Four of these per mower join its floating body to the posts that carry it, which makes 80,000 a year. The body must press on by hand, stay on in use, and pull off for repair.

- Body: a hole of 17 mm in a wall 2.8 mm thick. Datum: the wall's underside. The part goes in from below and must stay in when the body is pulled off.
- Post: a 12 mm acetal ball, its centre 2 mm above the datum, on an 8 mm neck. The neck tilts 15.5 degrees to any side and should not touch.
- Hold: if someone lifts the mower by its body, the chassis hangs on the posts, with up to 52 N on one of them. It must hold that wet, too.
- Rain, sun-warmed plastic and constant small movement.

The joint has to snap twice, once into the wall and once over the ball, and survive many removals. A hard plastic would crack or need slits. TPU of about 95 Shore A stretches as a closed ring and wears well.

The ball sits in a 12.2 mm seat. Below it a lip narrows to 10.4 mm, so the ball stretches it by about 15 % on its way through. I estimate a hold of 130 N dry and 80 N wet, against 52 N needed; this is to be tested. Under the lip the mouth flares to more than 14 mm, which leads the ball in and gives the tilting neck room.

Outside, a 24 mm flange bears on the wall from below, and a shoulder of 19.6 mm snaps behind it, 1.3 mm over the hole's edge all round. The top tapers, so the socket pushes in easily. It is moulded between two halves round a ball-ended core and stripped off while it can stretch.

The part in CadQuery (millimetres):

```python
"""Post socket. Z is up, and the origin lies on the socket's axis, 54 mm below the datum, the wall's underside."""

import math
import cadquery as cq


def revolved(*profile):
    """A solid of revolution about Z from (radius, height) corners."""
    return cq.Workplane("XZ").polyline(profile).close().revolve(360, (0, 0, 0), (0, 1, 0))


SHELL_WALL = 2.8
SOCKET_Z, SOCKET_D = 54, 17  # the height of the wall's underside, and the diameter of its hole
BALL_Z = 56
BALL_D = 12


def socket_outside():
    low, high = SOCKET_Z, SOCKET_Z + SHELL_WALL
    return [(9, low - 3), (12, low - 2.2), (12, low), (SOCKET_D / 2, low), (SOCKET_D / 2, high), (9.8, high), (9.8, high + 2), (7.4, high + 5), (4, BALL_Z + 8)]


def socket_room():
    """The ball's seat, and the lip that the ball is pressed past; in TPU of 95 Shore A it holds about 130 N dry and 80 N wet."""
    r, lip = BALL_D / 2 + 0.1, BALL_D / 2 - 0.8
    drop = math.sqrt(r ** 2 - lip ** 2)
    return (
        cq.Workplane("XZ")
        .moveTo(0, BALL_Z + r)
        .lineTo(0, SOCKET_Z - 30)
        .lineTo(7.5, SOCKET_Z - 30)
        .lineTo(7.2, SOCKET_Z - 3)
        .lineTo(lip, BALL_Z - drop)
        .threePointArc((r, BALL_Z), (0, BALL_Z + r))
        .close()
        .revolve(360, (0, 0, 0), (0, 1, 0))
    )


def socket_blank():
    return revolved((0, SOCKET_Z - 3), *socket_outside(), (0, BALL_Z + 8))


result = socket_blank().cut(socket_room())
```
